The lidar of a mobile robot stands in an opening of its deck and must come out downward for service, because covers close the space above. This part holds it. Datum: the lidar's axis.

- Lidar: 70 mm across, 200 g, four M3 threads on a 36 × 36 mm square in its flat base, lead from the middle of the base. Its base is level with the deck's underside.
- Deck: 3 mm thick, with an opening 73 mm wide. Four M4 threads on 90 mm across by 36 mm fore and aft, open from below.
- Way out: a hole of 112 × 80 mm in the plate below, on the same axis.
- Load: the lidar's weight and the shocks of door strips.
- Quantity: 150 a year.

Since the lidar leaves downward, it stands on a plate that is screwed up against the deck's underside. Four M4 screws release both together.

The plate is a flat rectangle of 104 × 52 mm, laser cut from 3 mm aluminium and tumbled. It overlaps the 73 mm opening by 15.5 mm on each side, which gives the screws a full seat. It still passes the 112 mm hole with 4 mm to spare at each end. At 200 g the load is small, so it needs no ribs or bends.

The holes are plain clearance: 3.4 mm for the lidar's screws and 4.5 mm for the deck's. A 16 mm hole in the middle lets the lead out. The corners are rounded to 6 mm, so that they don't catch on the way through.

The model, in CadQuery:

```python
"""Lidar plate. Hangs under the deck, so that the lidar comes out downward."""

import cadquery as cq

SIDES = (1, -1)
CLEAR = {2.5: 2.9, 3: 3.4, 4: 4.5, 5: 5.5, 6: 6.6, 8: 9}  # ISO 273 clearance holes


def corners(width, height, x=0, y=0):
    return [(x + a * width / 2, y + b * height / 2) for a in SIDES for b in SIDES]


DECK_T = 3
LIDAR_HOLES = 36
LIDAR_PLATE = (104, 52)
LIDAR_PLATE_HOLES = (90, 36)
LIDAR_LEAD = 16


def holes(points, d):
    return cq.Workplane("XY").pushPoints(points).circle(d / 2).extrude(DECK_T)


plate = (
    cq.Workplane("XY")
    .rect(*LIDAR_PLATE)
    .extrude(DECK_T)
    .edges("|Z")
    .fillet(6)
    .cut(holes([(0, 0)], LIDAR_LEAD))
    .cut(holes(corners(LIDAR_HOLES, LIDAR_HOLES), CLEAR[3]))
    .cut(holes(corners(*LIDAR_PLATE_HOLES), CLEAR[4]))
)

result = plate
```
